This part is the rear pivot of a short air cylinder and carries all its thrust into two bearings.

Requirements, from the cylinder's centreline and the pivot axis:
- Bearings: 9.53 mm bore, in supports 8.5 mm thick, inner faces 32.4 mm to each side.
- Cylinder: a flat rear face 63.5 mm across, with two No. 10-32 threads 26.2 mm to each side, 14 mm deep in aluminium. The screws are 19.05 mm long, with heads 7.92 mm across.
- The rear face should lie within 5 mm of the pivot axis, as length is short.
- Load: 1,338 N pressing the cylinder onto the part, then 1,142 N pulling it off through the screws, for 2 million cycles. A rare blow of 3.8 kN in the pulling direction must not bend it.
- 1,000 pieces a year, for dusty halls.

The pull stroke decides this bar. Each screw passes on 571 N, and the bearing's middle is 10.45 mm further out, so the moment there is 5,970 N·mm. The section left by the screw hole, the flat and the screw seat has a modulus of about 20.7 mm³, which gives 288 MPa. I use 42CrMo4 at 40 HRC; at about 1,100 MPa it yields near 4.3 kN, above the rare blow.

The bar is turned, milled while soft, hardened, then ground centreless to 9.48 mm, so both journals share one axis with 0.05 mm of play. At 82.6 mm long it fills both bearings.

The flat lies 3.6 mm above the axis. It is 64.8 mm long, so it spans the cylinder's face and the journals stay round. The screw seats are 3.3 mm below the axis. That leaves 6.9 mm under the heads and puts 12.1 mm of screw into the aluminium.

The model, in build123d:

```python
"""Trunnion bar. Hardened and tempered to 40 HRC for the section at its screws. Its two ends are the 3/8 in journals; the body lies on the flat between them."""

from build123d import *

DOWN = (Align.CENTER, Align.CENTER, Align.MAX)
EDGE = 0.4  # broken edges
SCREW_CLEAR = 5.1  # free fit for a No. 10 screw
SCREW_SPAN = 52.4
JOURNAL_BORE = 9.53  # 3/8 in
BAR_D, BAR_L = JOURNAL_BORE - 0.05, 82.6
BAR_FLAT = 3.6  # from the bar's axis to the flat that the body lies on
BAR_FLAT_L, BAR_FLAT_R = 64.8, 0.5
SCREW_SEAT, SCREW_SEAT_D = 3.3, 8.4  # from the bar's axis to the screws' seats

with BuildPart() as bar:
    Cylinder(BAR_D / 2, BAR_L, rotation=(0, 90, 0))
    chamfer(bar.edges().filter_by(GeomType.CIRCLE), EDGE)
    with BuildSketch(Plane.XZ):
        with Locations((0, BAR_FLAT)):
            RectangleRounded(BAR_FLAT_L, BAR_D, BAR_FLAT_R, align=(Align.CENTER, Align.MIN))
    extrude(amount=BAR_D, both=True, mode=Mode.SUBTRACT)
    with GridLocations(SCREW_SPAN, 0, 2, 1):
        Cylinder(SCREW_CLEAR / 2, 2 * BAR_D, mode=Mode.SUBTRACT)
        with Locations((0, 0, -SCREW_SEAT)):
            Cylinder(SCREW_SEAT_D / 2, BAR_D, align=DOWN, mode=Mode.SUBTRACT)

result = bar.part
```
